At the top of a robot's lift a toothed belt turns round an idler. This part holds the idler on the column's back wall and lets the belt be tensioned.

Datum: the wall's face (y 0, forwards positive), the column's middle (x 0) and the idler's axis (z 0).

- Idler axis at y 49.9, along x. It turns on an 8 mm shoulder screw with an M6 thread; its sleeve is 20 mm long, centred on x 37.5.
- M5 threads in the wall at x 23, z ±21.
- A fixed 6 mm pin stands 12 mm out of the wall at x 33, z -14, for use in the adjustment.
- Adjustment: 2 mm up and down.
- The lift's rail blocks pass up to x 17.
- Load: up to 330 N in each run of belt, both pulling down.
- It is set with the front of the column open and hex keys only. 600 a year.

Two belt runs pull 660 N down at nearly 50 mm from the wall, so this is a short bracket loaded in bending. It is milled from 6061 as a T: an arm 9 mm thick and 22 mm high on a foot 8 mm thick and 58 mm tall. Where the arm leaves the foot the lever is 42 mm, and 660 x 42 / 726 mm³ = 38 MPa in bending; the belt runs 14.5 mm beside the arm's middle, which adds some twist. R3.5 fillets ease that corner.

Its sides lie at x 18.5 and 27.5. That clears the passing blocks by 1.5 mm and puts the sleeve's end against the arm with the belt on its line.

The M5 holes are slots with 2 mm of travel either way. Friction under two screws should not be what keeps the belt tight, so a lug beside the foot has an M4 thread right through. A screw in it stands on the fixed pin, lifts the arm to tension the belt and then carries the pull.

The model, in CadQuery:

```python
"""Idler arm. Here the wall's face lies at y 184 and y grows toward the back; x grows to the right, seen from the front, and z is 0 on the idler's axis."""

import math
import cadquery as cq

CLEARANCE = {2: 2.4, 2.5: 2.9, 3: 3.4, 4: 4.5, 5: 5.5}  # ISO 273 medium

BELT_PITCH, BELT_BACK = 5, 1.2  # HTD 5M, ISO 13050
SEAT_Y = 184
RAIL_TOP = 28  # profile rail, size 15
PLATE_BACK, PLATE_T = SEAT_Y - RAIL_TOP, 8
PLATE_FRONT = PLATE_BACK - PLATE_T
IDLER_TEETH = 16
IDLER_Y = PLATE_FRONT - BELT_BACK - IDLER_TEETH * BELT_PITCH / (2 * math.pi)  # the rear run lies on the carriage plate

IDLER_ARM_X = (18.5, 27.5)
IDLER_ARM_T = IDLER_ARM_X[1] - IDLER_ARM_X[0]
IDLER_ARM_FOOT = 8
IDLER_ARM_HALF = 11
IDLER_FOOT_HALF = 29
IDLER_SCREW_Z = 21
IDLER_TRAVEL = 2
TENSION_AT = (33, 178)
TENSION_LUG = (38, 172, 6)

FOOT_Y = SEAT_Y - IDLER_ARM_FOOT

arm = (
    cq.Workplane("YZ", origin=(IDLER_ARM_X[0], 0, 0))
    .moveTo(IDLER_Y, -IDLER_ARM_HALF)
    .lineTo(FOOT_Y, -IDLER_ARM_HALF)
    .lineTo(FOOT_Y, -IDLER_FOOT_HALF)
    .lineTo(SEAT_Y, -IDLER_FOOT_HALF)
    .lineTo(SEAT_Y, IDLER_FOOT_HALF)
    .lineTo(FOOT_Y, IDLER_FOOT_HALF)
    .lineTo(FOOT_Y, IDLER_ARM_HALF)
    .lineTo(IDLER_Y, IDLER_ARM_HALF)
    .threePointArc((IDLER_Y - IDLER_ARM_HALF, 0), (IDLER_Y, -IDLER_ARM_HALF))
    .close()
    .extrude(IDLER_ARM_T)
    .edges("|X")
    .edges(
        cq.selectors.BoxSelector(
            (IDLER_ARM_X[0], FOOT_Y - 1, -IDLER_ARM_HALF - 1),
            (IDLER_ARM_X[1], FOOT_Y + 1, IDLER_ARM_HALF + 1),
        )
    )
    .fillet(3.5)
)

tension_lug = cq.Workplane("XY").box(
    TENSION_LUG[0] - IDLER_ARM_X[1], SEAT_Y - TENSION_LUG[1], 2 * TENSION_LUG[2], centered=(False, False, True)
).translate((IDLER_ARM_X[1], TENSION_LUG[1], 0))

idler_arm_slots = (
    cq.Workplane("XZ", origin=(sum(IDLER_ARM_X) / 2, SEAT_Y, 0))
    .pushPoints([(0, -IDLER_SCREW_Z), (0, IDLER_SCREW_Z)])
    .slot2D(2 * IDLER_TRAVEL + CLEARANCE[5], CLEARANCE[5], 90)
    .extrude(IDLER_ARM_FOOT)
)

# tapped M6 for the idler, M4 for the tension screw
idler_hole = cq.Workplane("YZ", origin=(IDLER_ARM_X[0], IDLER_Y, 0)).circle(6 / 2).extrude(IDLER_ARM_T)
tension_hole = cq.Workplane("XY", origin=(*TENSION_AT, 0)).circle(4 / 2).extrude(TENSION_LUG[2], both=True)

result = arm.union(tension_lug).cut(idler_arm_slots).cut(idler_hole).cut(tension_hole)
```
